- Wall of the round housing for a motor's rear end, which sticks out through a cover's floor.
- Datum: the floor's inside face, on the housing's axis.
- Floor: aluminium, 3.95 mm thick in all, with a 35.8 mm hole.
- Far end: an aluminium cap, 35.7 mm across and 0.76 mm thick, with a 5 mm rim that meets this part end to end.
- Motor: with its leads it sweeps a radius of 15.4 mm as it swings in and out of gear. Its tail reaches 49.5 mm.
- Load: 100 N sideways on the cap, 53.8 mm from the datum.
- Must keep out dust and damp.
- 300 a year.

Floor and cap settle the outside at 35.7 mm. With a wall of 0.76 mm, to match the cap's edge for welding, the inside radius is 17.1 mm and leaves 1.7 mm round the moving motor and its leads.

The length is 48.8 mm. With the cap's rim that leaves 3.5 mm behind the motor's tail.

Strength isn't the issue: 100 N on a 50 mm lever gives 5 N m, and a tube this size sees about 7 MPa.

Drawing a cup would need a die, which 300 a year don't repay. So a strip of 5052-H32 is laser-cut, rolled shut and welded along its seam. The ends stop 0.3 mm apart to let the weld through. The same alloy as its neighbours lets floor, can and cap be welded together and painted as one.

The model, in build123d:

```python
"""Drive can. Rolled from strip; the seam lies on +x.

Its origin is on the axis at the cap's end; +z runs toward the floor, whose inside face is at z = CAN_L.
"""

from build123d import *

PLATE_T = 3.42
COVER_T = 0.91
PILLAR_L = 70
COVER_Z = -PLATE_T - PILLAR_L - COVER_T
CAN_D = 35.7
CAN_T = 0.76
CAN_END = -127.2
CAN_SEAM = 1
CAP_H = 5
CAN_L = COVER_Z + COVER_T - CAN_END - CAP_H

with BuildPart() as can:
    with BuildSketch(Plane.XZ.rotated((0, 0, CAN_SEAM / 2))):
        with Locations((CAN_D / 2, 0)):
            Rectangle(CAN_T, CAN_L, align=(Align.MAX, Align.MIN))
    revolve(axis=Axis.Z, revolution_arc=360 - CAN_SEAM)

result = can.part
```
